- What it does: the playing surface of a miniature table-football game. It slows and quietens an 8 mm steel ball and sends it back from places no player reaches.
- Datum: centre of the flat base it is glued to, x along the game, z up.
- Walls: inner faces at y = ±51.2; ends at x = ±101.7.
- Supports under any raised areas will be made to follow this part.
- Field players reach balls out to x = ±58. Each keeper reaches from 58 to 87, but only to about y = ±24.
- Keepers' rods: x = ±72.5, z = 20. Boots sweep a 17.3 mm radius, slide 19.9 mm each way and must clear the surface by 1 mm.
- Goals: 13 mm long and 29.4 mm wide, centred at x = ±89.3, standing up through this part. Shots must enter without hopping.
- Number: 100,000 a year, for indoor use.

A flat surface would strand balls in the corners, so both ends rise. The ramp starts at x = 56, 2 mm inside the field players' reach, and slopes at 6° near the walls. A bank then lifts the corners to 5.5 mm.

The middle has to stay low. At 6° the ground under the keeper's rod would rise 16.5 × tan 6° = 1.7 mm, and his boots have only 2.2 mm over the flat sheet. The slope therefore eases to 0.5° over the central 17 mm, which also keeps a shot level at the goal. Behind the goal the bank reaches 7.5 mm.

The material is an elastic flocked sheet, 0.5 mm thick, which stretches over these gentle shapes and is glued down; 8 mm radii at the changes of slope help it lie close. It measures 203.2 x 102.2 mm, 0.1 mm clear of each wall. Windows of 13.8 x 30.8 mm let it drop over the goals with 0.4 mm to spare at the ends and 0.7 mm at the sides.

CAD program (CadQuery, mm):

```python
"""Pitch."""

from math import radians, tan
import cadquery as cq

LENGTH = 205
WIDTH = 115
CAP_T = 0.8  # sheet metal that closes the cabinet's ends
WALL_T = 5.4
SIDE_PLAY = 0.1
WALL_OUT = WIDTH / 2 - CAP_T - SIDE_PLAY
WALL_IN = WALL_OUT - WALL_T
PITCH_T, PITCH_L, PITCH_W = 0.5, LENGTH - 2 * CAP_T - 0.2, 2 * WALL_IN - 0.2
RAMP_X, BANK_X, BANK_END, RAMP_R = 56, 84.5, 98, 8  # the bank's foot curves up only behind the goal's mouth
RAMPS = [(0.5, 7.5), (0.5, 7.5), (2, 7), (4.5, 6), (6, 5.5), (6, 5.5), (6, 5.5)]
WEDGE_H = 10
GOAL_X = 89.3
GOAL_DEPTH = 13
GOAL_W = 29.4
WINDOW_L, WINDOW_W, WINDOW_R = GOAL_DEPTH + 0.8, GOAL_W + 1.4, 0.5  # round the goal


def pitch_lines(end):
    """The underside of the pitch from one end to the other, in planes from wall to wall."""
    steps = len(RAMPS) - 1
    for k in range(-steps, steps + 1):
        angle, rise = RAMPS[abs(k)]
        half = [(RAMP_X, 0), (BANK_X, (BANK_X - RAMP_X) * tan(radians(angle))), (BANK_END, rise), (end, rise)]
        yield k / steps * PITCH_W / 2, [(-x, z) for x, z in half[::-1]] + half


def pitch_section(offset, line):
    """The sheet's outline over one line, its corners rounded with RAMP_R on the underside."""
    points = [cq.Vector(x, z) for x, z in line]
    up = cq.Vector(0, PITCH_T)
    under, over = [points[0]], [points[0] + up]
    for before, corner, after in zip(points, points[1:], points[2:]):
        u, v = (corner - before).normalized(), (after - corner).normalized()
        setback = RAMP_R * tan(u.getAngle(v) / 2)
        for point, along in ((corner - u * setback, u), (corner + v * setback, v)):
            under.append(point)
            over.append(point + cq.Vector(-along.y, along.x) * PITCH_T)
    under.append(points[-1])
    over.append(points[-1] + up)

    outline = cq.Workplane("XZ").workplane(offset=offset).moveTo(under[0].x, under[0].y)
    for side in (under, over[::-1]):
        if side is not under:
            outline = outline.lineTo(side[0].x, side[0].y)
        # lines and arcs take turns, from a line to a line
        for i, point in enumerate(side[1:]):
            if i % 2 == 0:
                outline = outline.lineTo(point.x, point.y)
            else:
                outline = outline.tangentArcPoint((point.x, point.y), relative=False)
    return outline.close().val()


def pitch_windows():
    return (
        cq.Sketch()
        .rarray(2 * GOAL_X, 1, 2, 1)
        .rect(WINDOW_L, WINDOW_W)
        .reset()
        .vertices()
        .fillet(WINDOW_R)
    )


sections = [pitch_section(offset, line) for offset, line in pitch_lines(PITCH_L / 2)]
windows = cq.Workplane("XY").placeSketch(pitch_windows()).extrude(WEDGE_H, both=True)
pitch = cq.Workplane(obj=cq.Solid.makeLoft(sections)).cut(windows)

result = pitch
```
